This part is the pressure barrel of an air cylinder. A piston slides in it, and two covers close its ends. Distances are from either end face.

- Bore 63 mm, for a rubber piston seal and an acetal guide ring.
- The covers' flat collars, 69.8 mm outside, bear on the end faces and are 386 mm apart.
- Their spigots, 62.9 mm across, enter 6.5 mm. An O-ring in each seals on the bore, in a groove 2.6 to 4.7 mm from the end.
- The piston seal measures 64.4 mm before it enters.
- Four 10 mm rods run alongside on a 64 mm square and squeeze the barrel with 24 kN, rising to 38 kN at 60 °C.
- Proof pressure 15 bar; filtered, unoiled air.
- Reed switches outside must sense a magnet on the piston.
- 10,000 a year.

The switches rule out a carbon-steel barrel, which would shield the magnet. Aluminium 6063-T6 cylinder tube is sold drawn, hard anodised and polished inside. That gives the seal a hard, smooth track on unoiled air, and leaves only sawing, facing and chamfering.

The outside is 70 mm, so the wall is 3.5 mm and the rods stay 5 mm clear. Hoop stress at 15 bar is 1.5 x 63 / (2 x 3.5) = 13.5 MPa. The squeeze matters more. Each end bears on a ring from 64.8 to 69.8 mm, about 520 mm², so 38 kN gives 73 MPa, well under the alloy's yield.

Both ends have a lead-in 2.5 mm long at 20 degrees. It opens to 64.8 mm, wide enough to take the 64.4 mm piston seal without cutting it. It stops just short of the O-ring groove, so the O-ring seals on the full bore.

The model, in CadQuery:

```python
"""Tube."""

import math
import cadquery as cq

BORE = 63
STROKE = 350
TUBE_OD = 70
STROKE_SPARE = 0.5  # for tolerances, and because the tie rods shorten the tube by 0.2
TUBE_LEAD = 2.5  # 20 degree lead-in; its mouth is wider than the seated piston seal
COVER_T = 31
SPIGOT_L = 6.5
PISTON_W = 22.5
SPIGOT_END = COVER_T + SPIGOT_L
TRAVEL = STROKE + STROKE_SPARE
LENGTH = 2 * SPIGOT_END + PISTON_W + TRAVEL
TUBE_L = LENGTH - 2 * COVER_T


def tan(degrees):
    return math.tan(math.radians(degrees))


def revolved(*outline):
    """A solid about z from its outline, given as (diameter, z)."""
    return (
        cq.Workplane("XZ")
        .polyline([(d / 2, z) for d, z in outline])
        .close()
        .revolve(360, (0, 0, 0), (0, 1, 0))
    )


TUBE_MOUTH = BORE + 2 * TUBE_LEAD * tan(20)

result = revolved((TUBE_MOUTH, 0), (TUBE_OD, 0), (TUBE_OD, TUBE_L), (TUBE_MOUTH, TUBE_L), (BORE, TUBE_L - TUBE_LEAD), (BORE, TUBE_LEAD))
```
